- Lies between a cooling fan and the sheet-steel panel that it blows through. It closes the gap round the air stream and keeps the fan from buzzing on the steel.
- Datum: the fan's axis.
- Fan: 40 x 40 with corners of radius 3, bore 37.4, four screw holes on a 32 square.
- Panel: air opening 37.0 across, screw holes 4.1 on the same square.
- The gap between fan and panel, once screwed up, is 0.85.
- Four screws of 3.9 pass through.
- Air at up to 50 °C, for years of running.
- Yearly need: 500,000.

A gap of 0.85 calls for a soft sheet that stays springy in warm air. Silicone 1.0 thick is squeezed by 0.15 there, enough to keep it tight all round.

The outline follows the fan's 40 mm square with its 3 mm corners. The opening is 37.0, as in the panel, so the rubber does not narrow the air stream further. That leaves a rim of 1.5 mm at the middle of each side, and the fan's frame bears on 1.3 of it. Four holes of 4.1 pass the screws.

Every edge is square to the sheet, so a steel-rule die cuts the piece in one stroke and no mould is needed. The screws still join fan and panel directly, so the gasket damps the fan's vibration but does not cut it off.

The part in FreeCAD (millimetres):

```python
"""Fan isolator. A rubber gasket between the fan and its panel."""

import FreeCAD as App
import Part
from FreeCAD import Vector

FAN = 40
FAN_PITCH = 32
FAN_BORE = 37.4
ISOLATOR_T = 1
FAN_HOLES = [(i * FAN_PITCH / 2, j * FAN_PITCH / 2) for i in (-1, 1) for j in (-1, 1)]
FAN_SCREW_HOLE = 4.1

isolator = Part.makeBox(FAN, FAN, ISOLATOR_T, Vector(-FAN / 2, -FAN / 2, 0))
corners = [e for e in isolator.Edges if abs(e.tangentAt(e.FirstParameter).z) > 0.9]
isolator = isolator.makeFillet(3, corners)
isolator = isolator.cut(Part.makeCylinder(FAN_BORE / 2 - 0.2, ISOLATOR_T))
for x, y in FAN_HOLES:
    isolator = isolator.cut(
        Part.makeCylinder(FAN_SCREW_HOLE / 2, ISOLATOR_T, Vector(x, y, 0))
    )

result = isolator
Part.show(result)
```
